Beside the left post of a dispensing machine goes a box for one station's air controls. 300 a year.

Datum: the post's front face and the bench. The post's outer side has two M4 threads, 20 behind its front face, 420 and 535 above the bench; a 3 mm spacer lies between post and box. Stay within 90 outward, 80 deep, and 390 to 600 above the bench.

The operator reads and sets from the front: a regulator (neck 30, body 40 square), a gauge (neck 40, rim 43, nut 46) and a small adjuster (neck 10). Inside is a valve, 22 thick, 27 wide and 84 long with its coil, with two M3 screws 35 apart. A hose union, M12, leaves at the top, and the valve's lead at the bottom through a bush for a 10 mm hole. A separate lid closes the outer side and the back, and screws on from above and below; the supply hose comes in through the lid's back. Knobs are pushed with about 50 N.

For 300 a year, laser-cut and bent sheet needs no tooling of its own. Steel DC01, 1.5 thick, takes clinch nuts well and is powder-coated.

The box is 75 wide, 70 deep and 183 high. One blank forms the front, and three bends give the top, the bottom and the wall toward the post. The open outer side and back leave both hands room to pipe it before the lid goes on.

The three controls stand in one column on the front: regulator lowest, gauge 52.5 above it, adjuster 47 above that. The gauge's 46 mm nut then clears the regulator's body by 9.5.

Two holes in the inner wall meet the post's threads. The valve hangs on that wall too, and no tool can get behind it, so its two 4.2 holes take clinch nuts, whose heads lie in the 3 mm gap. The union's hole is in the top and the bush's in the bottom, with two M3 holes in each for the lid.

The model, in FreeCAD:

```python
"""Left air box, drawn for the right post and then mirrored.

The origin lies on the bench, 450 in front of the post's front face and 355 from its outer side; x runs to the right, y to the back, z up.
"""

import math
import FreeCAD as App
import Part
from FreeCAD import Vector

PANEL_PLAY = 0.2
SHEET = 1.5  # the box's sheet; the inner bend radius is its thickness
GROMMET_HOLE = 10
CLINCH_D = 4.2
POST_BOLT_YS = (470, 531)
BOX_X = (358, 433)
BOX_Y = (450, 520)
BOX_Z = (402, 585)
BOX_MID = sum(BOX_X) / 2
ADJUSTER_Z, GAUGE_Z, REGULATOR_Z = 555, 508, 455.5
ADJUSTER_D, GAUGE_D, REGULATOR_D, BULKHEAD_D = 10, 40, 30, 12
OUTLET_AT, BOX_GROMMET_AT = (375, 464), (392, 503)
VALVE_AT = (501, 520)
CLEAR = {3: 3.4, 4: 4.5}
UP = Vector(0, 0, 1)
DOWN = Vector(0, 0, -1)
LEFT = Vector(-1, 0, 0)
BACK = Vector(0, 1, 0)


def fold(start, end, out, up, t, height):
    """A flange bent up square from the sheet's edge start-end, on the sheet's outer face; height is over that face."""
    def at(u, v):
        return start + out * u + up * v

    def arc(r):
        s = r * math.sqrt(0.5)
        return Part.Arc(at(0, 2 * t - r), at(s, 2 * t - s), at(r, 2 * t)).toShape()

    bend = Part.Wire([
        arc(2 * t),
        Part.makeLine(at(2 * t, 2 * t), at(2 * t, height)),
        Part.makeLine(at(2 * t, height), at(t, height)),
        Part.makeLine(at(t, height), at(t, 2 * t)),
        arc(t),
        Part.makeLine(at(0, t), at(0, 0)),
    ])
    return Part.Face(bend).extrude(end - start)


def hole(d, start, way):
    """A cutter through one sheet."""
    return Part.makeCylinder(d / 2, SHEET, start, way)


x, z, deep = (BOX_X[0] + 2 * SHEET, BOX_X[1]), (BOX_Z[0] + 2 * SHEET, BOX_Z[1] - 2 * SHEET), BOX_Y[1] - BOX_Y[0]
box = Part.makeBox(x[1] - x[0], SHEET, z[1] - z[0], Vector(x[0], BOX_Y[0], z[0]))
folds = [fold(*[Vector(x[0], BOX_Y[0], h) for h in z], LEFT, BACK, SHEET, deep)]
for h, out in zip(z, (DOWN, UP)):
    folds.append(fold(*[Vector(u, BOX_Y[0], h) for u in x], out, BACK, SHEET, deep))
box = box.fuse(folds).removeSplitter()

holes = []
for h, d in ((ADJUSTER_Z, ADJUSTER_D), (GAUGE_Z, GAUGE_D), (REGULATOR_Z, REGULATOR_D)):
    holes.append(hole(d + PANEL_PLAY, Vector(BOX_MID, BOX_Y[0], h), BACK))
ports = [(OUTLET_AT, BOX_Z[1] - SHEET, BULKHEAD_D + PANEL_PLAY), (BOX_GROMMET_AT, BOX_Z[0], GROMMET_HOLE)]
for at, h, d in ports:
    holes.append(hole(d, Vector(*at, h), UP))

# Box screws
for h in (420, 535):
    holes.append(hole(CLEAR[4], Vector(BOX_X[0] + SHEET, POST_BOLT_YS[0], h), LEFT))
# Lid screws
for way, h in zip((UP, DOWN), BOX_Z):
    for y in (465, 505):
        holes.append(hole(CLEAR[3], Vector(BOX_X[1] - 9, y, h), way))
# Clinch holes for the valve screws
for h in (-17.5, 17.5):
    holes.append(hole(CLINCH_D, Vector(BOX_X[0] + SHEET, VALVE_AT[0], VALVE_AT[1] + h), LEFT))
box = box.cut(holes)

result = box.mirror(Vector(0, 0, 0), Vector(1, 0, 0))
Part.show(result)
```
